A driver reads the display, holds a member card to the reader and presses two buttons through this panel on the flat steel front of an outdoor vehicle charger, at -25 to 40 °C. It has to close the openings in the steel against rain: on one vertical line, measured up from the cover's lower edge, a 68 x 36 mm display window at 180 mm, a 70 x 50 mm card reader window at 80 mm, and six 4.2 mm holes, 92 mm apart across the line, at 52, 120 and 208 mm. The buttons have 19 mm threads and 22 mm bezels, sit 20 mm each side of the line at 142 mm and clamp panel and steel together; the front is 430 mm high, its nearer side edge is 219 mm from the line, and 3,000 panels a year are needed.

The panel must pass light and the card reader's field but no water, so it is a plastic sheet without openings for either. Smoked polycarbonate lets the lit display shine through and hides the steel's cut-outs around it. It also stays tough in frost. The sheet is a grade with a UV-protected outer face, as bare polycarbonate yellows and turns brittle in the sun.

The shape is flat, so it is die-cut from 2 mm sheet and bonded to the steel. It measures 118 x 390 mm with 16 mm corners. Beside the wider window that leaves (118 - 70) / 2 = 24 mm for the bond, and 11 mm outside the row of small holes, which it covers as well. It leaves 20 mm of the front free above and below.

Only the buttons pierce it. Their two holes are 19.3 mm, 0.3 mm over the thread, and the 22 mm bezels cover the edges. The buttons' nuts clamp the sheet to the steel there, so pressing a button does not load the bond.

Cold does load it. Polycarbonate shrinks about 0.053 mm per metre and degree more than steel, and the top edge is 410 - 142 = 268 mm above the buttons. From 20 °C down to -25 °C it moves 0.268 x 45 x 0.053 = 0.64 mm there. So the bond is an acrylic foam tape 0.5 mm thick, which shears that far and stays tight; a thin hard glue would crack and let rain in. The tape holds the sheet 0.5 mm off the steel, so it is cut out round each button for a steel shim ring of 20 x 28 x 0.5 mm, through which the nut clamps the sheet without squeezing the foam.

The part in build123d (millimetres):

```python
"""Fascia. Smoked polycarbonate: the display shines through it.

The origin is the panel's middle, on the brief's vertical line and 215 above the cover's lower edge; y points up, and z = 0 is the face toward the steel, which the tape sticks to.
FASCIA_X and BUTTONS count x from the middle of the front, and BUTTONS count y from the cover's lower edge.
"""

from build123d import *

HEIGHT = 430
SIDES = (-1, 1)
FASCIA_X, FASCIA_W, FASCIA_H, FASCIA_R, FASCIA_T = -121, 118, 390, 16, 2
BUTTONS = [(FASCIA_X + side * 20, 142) for side in SIDES]
BUTTON_D = 19


def pegs(d, start, end, places=((0, 0),), plane=Plane.XY, mode=Mode.ADD):
    """Cylinders square to a plane, from one height over it to another."""
    with Locations(*[plane.location * Pos(x, y, (start + end) / 2) for x, y in places]):
        Cylinder(d / 2, abs(end - start), mode=mode)


def holes(d, start, end, places=((0, 0),), plane=Plane.XY):
    pegs(d, start, end, places, plane, Mode.SUBTRACT)


def about(centre, places):
    return [(centre[0] + x, centre[1] + y) for x, y in places]


with BuildPart() as fascia:
    with BuildSketch():
        RectangleRounded(FASCIA_W, FASCIA_H, FASCIA_R)
    extrude(amount=FASCIA_T)
    holes(BUTTON_D + 0.3, 0, FASCIA_T, about((-FASCIA_X, -HEIGHT / 2), BUTTONS))

result = fascia.part
```
